A clamp's opening angle is set by changing the distance between its fork and its piston rod. This piece joins the two and slides in the rod until it is locked.

Datum: the flat seat under the fork, on the common axis. Above it the fork has a 6.0 mm bore, 8.5 mm long before the link's slot, crossed 3.5 mm up by a 2.5 mm spring pin. A ledge hangs 1.5 mm below the seat, 3.4 mm behind the axis, and can fix the rotation.

Below, the rod has a 6.0 mm bore 54 mm deep. Its top must stop 12.5 mm under the datum at the widest opening and move down 42.7 mm from there. An M8 screw with a 5.5 mm flat dog enters from the rear, 6 mm below the rod's top, tightened to 10 to 15 Nm.

The push is 295 N, the pull 248 N, and each closing sends about 1.3 kN through the joint. 1,500 a year.

At 10 Nm the lock screw presses with about 6.3 kN, at 15 Nm with 9.4 kN. That would bruise soft steel and jam the slide, so the stem is 42CrMo4, turned, hardened to 45 HRC and ground to 5.96 mm.

A flat 2.3 mm from the axis runs down its sliding length. The dog meets it over about 16 mm², near 380 MPa at 10 Nm and 570 MPa at 15 Nm, and any mark stays clear of the bore. The flat also vents the rod as the stem is drawn out. Friction on two faces at 0.13 holds 1.6 kN at 10 Nm against the 1.3 kN blow, to be tested.

An 8 mm collar fills the 12.5 mm between fork and rod. It carries the push into the fork and stops the rod at the widest opening. A small flat on it meets the fork's ledge, which turns the long flat toward the screw.

The stem is 73 mm long. Fully drawn out, 9.5 mm stays in the rod, enough to cover the dog.

CAD program (build123d, mm):

```python
"""Stem. Origin: its top end, on the axis, 8.3 mm above the seat under the fork; z runs up, +x to the rear."""

from math import cos, radians, sin, sqrt
from build123d import *

LEAD = 0.4  # lead-in chamfer of seats and spigots
CYL_HEIGHT = 74.5
FLANGE_T = 7.5
HEAD_Z = CYL_HEIGHT + FLANGE_T
PILOT_H = 3
SHAFT_X, SHAFT_Z = -19.5, 151
ROOM_FLOOR = HEAD_Z + PILOT_H
OPENING = 105
CRANK, LINK, OVER_CENTRE = 18, -SHAFT_X, 2
KNEE_Z = SHAFT_Z + CRANK
PIN_Z = KNEE_Z + LINK * sin(radians(OVER_CENTRE))


def travel(angle):
    """How far the fork has come down when the shaft has opened by this angle."""
    x, z = SHAFT_X + CRANK * sin(radians(angle)), SHAFT_Z + CRANK * cos(radians(angle))
    return PIN_Z - z + sqrt(LINK**2 - x**2)


STROKE = travel(OPENING)
FORK_BOTTOM = -18
KEY_X, KEY_H, KEY_PLAY = 3.4, 1.5, 0.04  # a ledge under the fork clocks the stem by a flat
STEM_PIN, STEM_PIN_Z = (2.5, 12), -13
BLOCK_H = 12
BLOCK_Z = ROOM_FLOOR + 1 + STROKE
STEM_D, STEM_FLAT = 5.96, 2.3  # slides in the rod, and slips into the fork
STEM_LENGTH, STEM_FIT, STEM_COLLAR_D = 73, 8.3, 8
STEM_KEY_X, STEM_KEY_END = KEY_X - KEY_PLAY, STEM_FIT + KEY_H + 1
STEM_TOP = PIN_Z + FORK_BOTTOM + KEY_H + STEM_FIT
STEM_SHOULDER = STEM_TOP - BLOCK_Z - BLOCK_H  # meets the rod at the full opening
STEM_FLAT_FROM = STEM_SHOULDER + 2


def outline(corners):
    """A flat face through corners (x, y) or (x, y, radius)."""
    face = Face(Wire.make_polygon([c[:2] for c in corners]))
    for x, y, r in (c for c in corners if len(c) == 3):
        face = face.fillet_2d(r, [min(face.vertices(), key=lambda v: (v.X - x) ** 2 + (v.Y - y) ** 2)])
    return face if face.normal_at().Z > 0 else -face


def turned(profile):
    """A solid about Z from its half section, corners (radius, z)."""
    return Solid.revolve(Plane.XZ * outline(profile), 360, Axis.Z)


def facing(at, way):
    return Plane(origin=at, z_dir=way).location


STEM_HOLE_Z = PIN_Z + STEM_PIN_Z - STEM_TOP

collar, r = STEM_COLLAR_D / 2, STEM_D / 2
with BuildPart() as part:
    add(turned([(0, 0), (r - LEAD, 0), (r, -LEAD), (r, -STEM_FIT), (collar, -STEM_FIT), (collar, -STEM_SHOULDER), (r, -STEM_SHOULDER),
                (r, LEAD - STEM_LENGTH), (r - LEAD, -STEM_LENGTH), (0, -STEM_LENGTH)]))
    with Locations((STEM_FLAT, 0, -STEM_FLAT_FROM)):  # the lock screw bears here; it also vents the rod's bore as the stem is drawn out
        Box(r, 2 * r, STEM_LENGTH, align=(Align.MIN, Align.CENTER, Align.MAX), mode=Mode.SUBTRACT)
    with Locations((STEM_KEY_X, 0, 0)):
        Box(collar, 2 * collar, STEM_KEY_END, align=(Align.MIN, Align.CENTER, Align.MAX), mode=Mode.SUBTRACT)
    with Locations(facing((0, 0, STEM_HOLE_Z), (0, 1, 0))):
        Hole(STEM_PIN[0] / 2)

result = part.part
```
